Four driven wheels carry a 0.9 kg toy robot, two on each foot's axle. Distances are from the middle of the axle.

- Axle: 2 mm steel, ending 20 mm out, knurled where the wheels sit. The wheel must turn with it and is pushed on by a hand press.
- Gear case: its side wall reaches 11.3 mm out.
- Sole: it lies 8.2 to 10 mm below the axle's centre line. The wheel dips through an opening in it, from 12.1 to 20.8 mm out and 24 mm long.
- A gear's hub, 4.6 mm across, bears on the inner face of one wheel of each pair, 12 mm out.
- Tyre: soft, 28 mm outside, 22.4 mm bore, 6 mm wide, outer face 20 mm out. It must not creep inward.
- Torque: the tyres slip on the floor at 43 N mm, which one wheel may have to carry alone.
- Hard indoor floors. 240,000 a year, all alike.

The grip on the axle settles the hub. At 43 N mm a 1 mm shaft radius sees 43 N, so the hub uses the whole 8 mm from the inner face to the axle's end. Its bore is 1.92 mm at mid-length, a press fit of 0.08 mm, and opens to 2.0 mm at both ends for the mould's pins. The axle's knurl bites into the tight middle and keeps the wheel from turning on it.

The rim is 23 mm across, so the 22.4 mm tyre is stretched on. A 25 mm flange on the inner side stops it from creeping. The 1.6 mm web starts 0.8 mm behind the hub's face, so only the 5.2 mm hub meets the gear or comes near the case's side wall, and the flange clears the edge of the sole's opening by 0.7 mm. The tyre is at most 22.7 mm long at the sole's height, and clears each end of the opening by 0.65 mm.

Web, hub and thin rim use little plastic, and rounded roots join them. ABS is stiff enough here, and injection moulding with the parting at the flange needs no slides.

The model, in FreeCAD:

```python
"""Wheel. z = 0 is the hub's inner face, 12 mm out from the middle of the axle, and z runs outward."""

import math
import FreeCAD as App
import Part
from FreeCAD import Vector

PIN_DRAFT = 0.55
TIGHT = 0.04
SEAM = 37  # a round face starts at this angle
ROOT = 0.7
SHAFT = 2
AXLE_L = 40
RIM_D = 23
TYRE_WIDE = 6
WHEEL_X = 12


def turned(points):
    """A solid of revolution about z, from (radius, z) points."""
    section = Part.Face(Part.makePolygon([Vector(x, 0, z) for x, z in [*points, points[0]]]))
    solid = section.revolve(Vector(0, 0, 0), Vector(0, 0, 1), 360)
    return solid.rotated(Vector(0, 0, 0), Vector(0, 0, 1), SEAM)


def waisted_hole(d, start, middle, end):
    """A hole along z that two drafted pins form; it is d across where they meet, and has a lead-in at its start."""
    r = lambda z: d / 2 + abs(z - middle) * math.tan(math.radians(PIN_DRAFT))
    return turned(((0, start), (r(start) + 0.3, start), (r(start + 0.3), start + 0.3), (d / 2, middle), (r(end), end), (0, end)))


r, long = RIM_D / 2, AXLE_L / 2 - WHEEL_X
wheel = turned(((0, 0), (2.6, 0), (2.7, 0.8), (r + 1, 0.8), (r + 0.9, long - TYRE_WIDE), (r, long - TYRE_WIDE), (r - 0.09, long - 0.4), (r - 0.45, long), (r - 1.4, long), (r - 1.5, 2.4),
                (2.7, 2.4), (2.6, long), (0, long)))
wheel = wheel.makeFillet(ROOT, [e for e in wheel.Edges if isinstance(e.Curve, Part.Circle) and abs(e.CenterOfMass.z - 2.4) < 0.01])
wheel = wheel.cut(waisted_hole(SHAFT - 2 * TIGHT, 0, long / 2, long))

result = wheel
Part.show(result)
```
